The crosshead of our carrier is a folded 10 mm shell, open at both ends. Design the plate that closes an end; 24 a year.

Datum is the pivot pin's axis, y to the rear and z up. Inside the shell, the front face is at y = -190 and the top at z = 132, joined by a bend of 15 inside radius. The shell's top ends at y = 85. Its front face has a straight outer edge down to z = -180, and is rounded below that.

Through this end a fitter draws out a pin of 60. He first undoes two screws with 16 mm heads at y = ±30, z = 39, and takes out the keeper that they hold, a flat of 90 x 30 x 8. A round cover, 166 across and 6 thick, shuts the access afterwards; it takes four M8 x 25 screws on a circle of 144.

Expect knocks from racks, and hands on the edges.

The outline follows the shell: 275 long and 312 high, flush with the end of its top and stopping where the front edge begins to round. The upper front corner is cut off by 15 x 15, so the plate clears the inside of the bend. The lower rear corner is rounded by 50.

The access hole is set by the keeper's screws. They lie 49 from the axis, and their heads reach 57. A bore of 120 gives a radius of 60, which passes them and the pin, and still leaves the cover a rim to sit on. The keeper is 95 from corner to corner, so it comes out too, once it is lifted off the pin and brought to the middle of the bore.

I use S355, 20 thick: an M8 x 25 screw has 19 left after the cover, so it finds full thread and does not stand out inside. The thickness also suits a part that gets knocked.

The plate is plasma-cut, its four holes are tapped, and it is welded to the shell. The outer edges and the bore are broken by 0.3 on both faces.

CAD program (FreeCAD, mm):

```python
"""Crosshead end, drawn flat about the pivot pin's axis: here x runs to the rear and y up, and z = 0 is the middle of the thickness."""

import FreeCAD as App
import Part
from FreeCAD import Vector
from math import cos, pi, radians, sin


def polar(radius, angle, about=(0, 0)):
    return about[0] + radius * cos(radians(angle)), about[1] + radius * sin(radians(angle))


def circle_of(diameter, count, first=0):
    return [polar(diameter / 2, first + 360 * k / count) for k in range(count)]


EDGE_BREAK, SMALL_HOLE = 0.3, 32  # cut edges that a hand meets are broken before they are coated; holes under that size are only deburred
DECK_L = 6250
DECK_TOP = 260
SKIN = 12
RIM_H = 160
UNDER = DECK_TOP - SKIN
KEEL = UNDER - RIM_H
BOGIE_Y = 1770
ARM, ARM_ANGLE, LEVER, LIFT_ANGLE = 360, 18, 110, 30
ROCKER = (BOGIE_Y + ARM * cos(radians(ARM_ANGLE)), 95)
LEAN = LIFT_ANGLE / 2
SWING = (6450, ROCKER[1] + 2 * LEVER * cos(radians(LEAN)))
HEAD_TOP = 450
HEAD_T = 10
HEAD_BEND = 15
HEAD_EAR_R = 40
HEAD_L, HEAD_END_T = 285, 20  # the length of the shell's top, from its outer front face; the thickness of this plate
HEAD_IN = DECK_L + HEAD_T
PORT_D = 120
PORT_SCREWS = circle_of(144, 4, 45)


def holes(diameter, points):
    """Round holes through the plate."""
    return [Part.makeCylinder(diameter / 2, HEAD_END_T, Vector(x, y, -HEAD_END_T / 2)) for x, y in points]


def rims(*faces):
    """The cut edges round these faces and their openings; screw holes are left out."""
    return [edge for face in faces for wire in face.Wires if wire.Length > SMALL_HOLE * pi for edge in wire.Edges]


def broadest(part, count=2):
    """The two sides of a plate."""
    return sorted(part.Faces, key=lambda face: face.Area)[-count:]


def head_outline(bottom, radius=50):
    """A plate that stands under the shell, about the swing arms' pivot."""
    front, top, rear = HEAD_IN - SWING[0], HEAD_TOP - HEAD_T - SWING[1], DECK_L + HEAD_L - SWING[0]
    low = bottom - SWING[1]
    start, end = Vector(rear - radius, low, 0), Vector(rear, low + radius, 0)
    middle = Vector(*polar(radius, -45, (rear - radius, low + radius)), 0)
    sides = Part.makePolygon([
        end,
        Vector(rear, top, 0),
        Vector(front + HEAD_BEND, top, 0),
        Vector(front, top - HEAD_BEND, 0),
        Vector(front, low, 0),
        start,
    ])
    corner = Part.Arc(start, middle, end).toShape()
    return Part.Face(Part.Wire(sides.Edges + [corner]))


profile = head_outline(KEEL + HEAD_EAR_R)
profile.translate(Vector(0, 0, -HEAD_END_T / 2))
end = profile.extrude(Vector(0, 0, HEAD_END_T))
end = end.cut(holes(PORT_D, [(0, 0)]) + holes(8, PORT_SCREWS))
end = end.makeChamfer(EDGE_BREAK, rims(*broadest(end)))

result = end
Part.show(result)
```
